Paint in a spray gun's cup needs a cover that goes on and off by hand, stays put when the gun is tilted, and lets air in as paint leaves. The cup holds 800 mL to the brim; measured down from the top of its rim, the mouth is a cone of 3° a side from 2.7 mm to 12.5 mm, narrowing to 95.8 mm inside, and the rim is turned outward to 107.6 mm across. In use the cup leans 45° and must then hold at least 550 mL without spilling through the air opening; the gun goes into a case 130 mm wide, the paint is solvent based, and 20,000 covers are needed a year.

A plug with the mouth's own 3° taper needs no catch: at so small an angle friction locks it. Whether the bare metal joint keeps paint in is to be tested. It is 0.01 mm larger in radius than the mouth and touches over about 7 mm. The lid's rim stays 2 mm above the cup's, so the taper always seats first.

The plug's floor lies 12.5 mm below the cup's rim. That takes about 91 mL and leaves 708 mL. A 1.5 mm vent sits in the centre; at 45° the paint can rise to it, which costs a wedge of 2/3 × 47.9³ = 73 mL. About 634 mL remain.

The lid is drawn in two steps from 0.8 mm aluminium 5052, with the vent pierced last. Its edge is turned down outside the cup's rim, 115 mm across, which gives the fingers a hold and fits the case.

The part in CadQuery (millimetres):

```python
"""Lid. z = 0 is the underside of its rim, 2 mm above the top of the cup's; only mouth_r takes z from the underside of the cup's floor."""

from math import cos, radians, tan
import cadquery as cq

CUP_R = 48.7
CUP_H = 127
CUP_WALL = 0.8
LID_R = 56.5
MOUTH_L, MOUTH_TAPER, LID_TIGHT, LID_GAP, LID_SUNK, VENT_D = 12, tan(radians(3)), 0.01, 2, 14.5, 1.5


def mouth_r(z):
    """The cup's outside near its mouth, whose taper holds the lid."""
    return CUP_R + (z - CUP_H + MOUTH_L) * MOUTH_TAPER


hole = VENT_D

top = mouth_r(CUP_H + CUP_WALL + LID_GAP) - CUP_WALL + LID_TIGHT  # its rim stays clear of the cup's, so that the taper always seats
inner_top = top - CUP_WALL / cos(radians(3))  # the plug's inner face at z = 0
floor = CUP_WALL - LID_SUNK

# corners (radius, z, bend radius)
plug = [(top - LID_SUNK * MOUTH_TAPER, -LID_SUNK, 2.5), (top, 0, 2)]  # sunk and vented
rim = [(LID_R, 0, 3), (LID_R, -4, 0)]  # turned down, not rolled under
upper = [
    (LID_R + CUP_WALL, -4, 0),
    (LID_R + CUP_WALL, CUP_WALL, 3 + CUP_WALL),
    (inner_top + CUP_WALL * MOUTH_TAPER, CUP_WALL, 2 + CUP_WALL),
    (inner_top + floor * MOUTH_TAPER, floor, 2.5 - CUP_WALL),
    (hole / 2, floor, 0),
]
corners = [(hole / 2, -LID_SUNK, 0), *plug, *rim, *upper]

points = [(r, z) for r, z, bend in corners]
profile = cq.Sketch().polygon(points + points[:1])
for r, z, bend in corners:
    if bend:
        profile = profile.vertices(cq.selectors.NearestToPointSelector((r, z, 0))).fillet(bend).reset()

result = cq.Workplane("XZ").placeSketch(profile).revolve(360, (0, 0, 0), (0, 1, 0))
```
